An unused cable entry of a 1000 V terminal block has to be closed against fingers and flagged as live by this cover, which slides straight in while the clamp is open and must not come out once it is shut. Depths count from the block's 25 mm wide end face, heights from the floor of the copper trough behind the entry: the entry's mouth is 20.6 wide, from 6.2 below that floor to 23.5 above it, and narrows at 14 mm depth to 16.2 wide and 17 high with its lower corners cut at 45°, and the trough beyond has a 5 mm floor between 45° flanks. The shut clamp's spring tips stand 32 to 36 mm deep, the deepest and lowest 2.8 mm above the floor, and a test plug of 5.2 mm diameter must still pass, rising outward at 40° through the end face at a height of 29 mm. Blocks stand side by side; the need is 100,000 a year.

The closed springs themselves can lock the cover, so it needs no catch of its own. It is moulded in yellow PA6 V0 and drawn along its stem, with one slide for the notch.

The plate is 24.4 mm wide, inside the block's width, and has a 5.6 mm slot for the test plug. A tilted panel below it covers the entry but for narrow gaps at its edges. Two ribs, 15.7 mm over their outer faces at the throat, centre the stem with 0.25 mm on each side.

Between them a blade, tapering from 3 to 2.1 mm, runs 45 mm deep along the trough. The spring tips drop into its notch. Behind that a barb rises to 4.4 mm above the floor, 1.6 mm over the lowest tip, and props against it when the cover is pulled. The blade keeps only about 1.4 x 2.4 mm under the notch, which is its weakest place.

CAD program (FreeCAD, mm):

```python
"""Warning cover. y is the depth from the block's end face; z points up, with the trough's floor at z = 27.5."""

from math import cos, radians, sin, tan

import FreeCAD as App
import Part
from FreeCAD import Vector

DRAFT = 0.5
COVER_W, COVER_T, COVER_Z, COVER_R = 24.4, 2, (46, 83), 4.5
SLOT_W, SLOT_TOP, EDGE_NICK_Z = 5.6, 70, 54.5
PANEL_W, PANEL_Z, PANEL_OUT, PANEL_TILT = 18.8, (23.5, 50), 4.3, 4.5
STEM_RIB_X, STEM_RIBS = 7.1, [(-2, 1.8, 30, 44.7), (14.3, 1.5, 33.6, 44.5)]  # depth, width, underside, top; they fit the throat
BLADE = [(-2, 3, 27.7, 33), (45, 2.1, 28.1, 32.5)]  # lies in the busbar's V
BLADE_NOTCH = [(27, 34), (29, 29.4), (34.6, 29.4), (40.7, 34)]
BLADE_POINT = [(34.5, 33), (45.5, 29.5), (45.5, 33)]  # cut away, so that the blade slopes down from the barb to its end
OUTWARD = Vector(0, -1, 0)


def side(points, half_width):
    """Prism across the part from (y, z) points."""
    corners = [Vector(-half_width, y, z) for y, z in points]
    face = Part.Face(Part.makePolygon(corners + corners[:1]))
    return face.extrude(Vector(2 * half_width, 0, 0))


def both(point):
    return [point, (-point[0], point[1])]


def outline(width, low, high, r_low, r_high, y=0):
    """Upright rectangle with rounded corners."""
    x = width / 2
    arcs = []
    for cx, cz, r, start in [
        (x - r_low, low + r_low, r_low, -90),
        (x - r_high, high - r_high, r_high, 0),
        (r_high - x, high - r_high, r_high, 90),
        (r_low - x, low + r_low, r_low, 180),
    ]:
        angles = [radians(start + a) for a in (0, 45, 90)]
        arcs.append([Vector(cx + r * cos(a), y, cz + r * sin(a)) for a in angles])
    edges = []
    for i, arc in enumerate(arcs):
        edges.append(Part.LineSegment(arcs[i - 1][2], arc[0]).toShape())
        edges.append(Part.Arc(*arc).toShape())
    return Part.Wire(edges)


def drafted(width, low, high, r_low, r_high, depth):
    """Rounded plate that narrows towards the front."""
    d = depth * tan(radians(DRAFT))
    base = outline(width, low, high, r_low, r_high)
    end = outline(width - 2 * d, low + d, high - d, r_low - d, r_high - d, -depth)
    return Part.makeLoft([base, end], True, True)


def round_front(shape, radius):
    front = min(shape.Faces, key=lambda f: f.CenterOfMass.y)
    return shape.makeFillet(radius, front.Edges)


def tilted(z, inset=0):
    """Point of the panel's front, or of a parallel plane behind it."""
    return (inset - PANEL_OUT + (PANEL_Z[1] - z) * tan(radians(PANEL_TILT)), z)


# Tilted lower panel
panel = drafted(PANEL_W, PANEL_Z[0], PANEL_Z[1], COVER_R, COVER_R, PANEL_OUT + 1)
low, high = PANEL_Z[0] - 1, PANEL_Z[1] + 1
panel = panel.cut(side([tilted(high), tilted(low), (-PANEL_OUT - 2, low), (-PANEL_OUT - 2, high)], COVER_W / 2))
panel = round_front(panel, 0.8)
back = [tilted(z, COVER_T) for z in (COVER_Z[0] - 0.2, PANEL_Z[0] - 1)]
panel = panel.cut(side(back + [(1, back[1][1]), (1, back[0][1] + 0.1)], COVER_W / 2))

# Upper plate with the test slot
plate = drafted(COVER_W, COVER_Z[0], COVER_Z[1], 1.5, COVER_R, COVER_T)
plate = round_front(plate, 0.8)
cover = panel.fuse(plate).removeSplitter()

slot_low = PANEL_Z[1] + 0.3
slot = outline(SLOT_W, slot_low, slot_low + SLOT_TOP - PANEL_Z[1], 1, SLOT_W / 2 - 0.1)
cover = cover.cut(Part.Face(slot).extrude(OUTWARD * COVER_T))
for x, z in both((COVER_W / 2, EDGE_NICK_Z)):
    cover = cover.cut(Part.makeCylinder(0.7, COVER_T, Vector(x, 0, z), OUTWARD))

core_z, core_r = (COVER_Z[0] + PANEL_Z[1]) / 2, 1.6 / 2
core_x = (2 * STEM_RIB_X - 3) / 2 - core_r
core = Part.Wire([
    Part.LineSegment(Vector(-core_x, 0, core_z - core_r), Vector(core_x, 0, core_z - core_r)).toShape(),
    Part.Arc(
        Vector(core_x, 0, core_z - core_r),
        Vector(core_x + core_r, 0, core_z),
        Vector(core_x, 0, core_z + core_r),
    ).toShape(),
    Part.LineSegment(Vector(core_x, 0, core_z + core_r), Vector(-core_x, 0, core_z + core_r)).toShape(),
    Part.Arc(
        Vector(-core_x, 0, core_z + core_r),
        Vector(-core_x - core_r, 0, core_z),
        Vector(-core_x, 0, core_z - core_r),
    ).toShape(),
])
cover = cover.cut(Part.Face(core).extrude(OUTWARD * COVER_T))  # cores out the overlap
cover = cover.removeSplitter()

# Stem: two ribs fit the throat, the blade goes under the springs
for x, rows in [(0, BLADE), (STEM_RIB_X, STEM_RIBS), (-STEM_RIB_X, STEM_RIBS)]:
    sections = []
    for depth, width, low, high in rows:
        left, right = x - width / 2, x + width / 2
        sections.append(Part.makePolygon([
            Vector(left, depth, low),
            Vector(right, depth, low),
            Vector(right, depth, high),
            Vector(left, depth, high),
            Vector(left, depth, low),
        ]))
    cover = cover.fuse(Part.makeLoft(sections, True, True))
cover = cover.removeSplitter()
for points in (BLADE_NOTCH, BLADE_POINT):
    cover = cover.cut(side(points, BLADE[0][1]))

result = cover.removeSplitter()
Part.show(result)
```
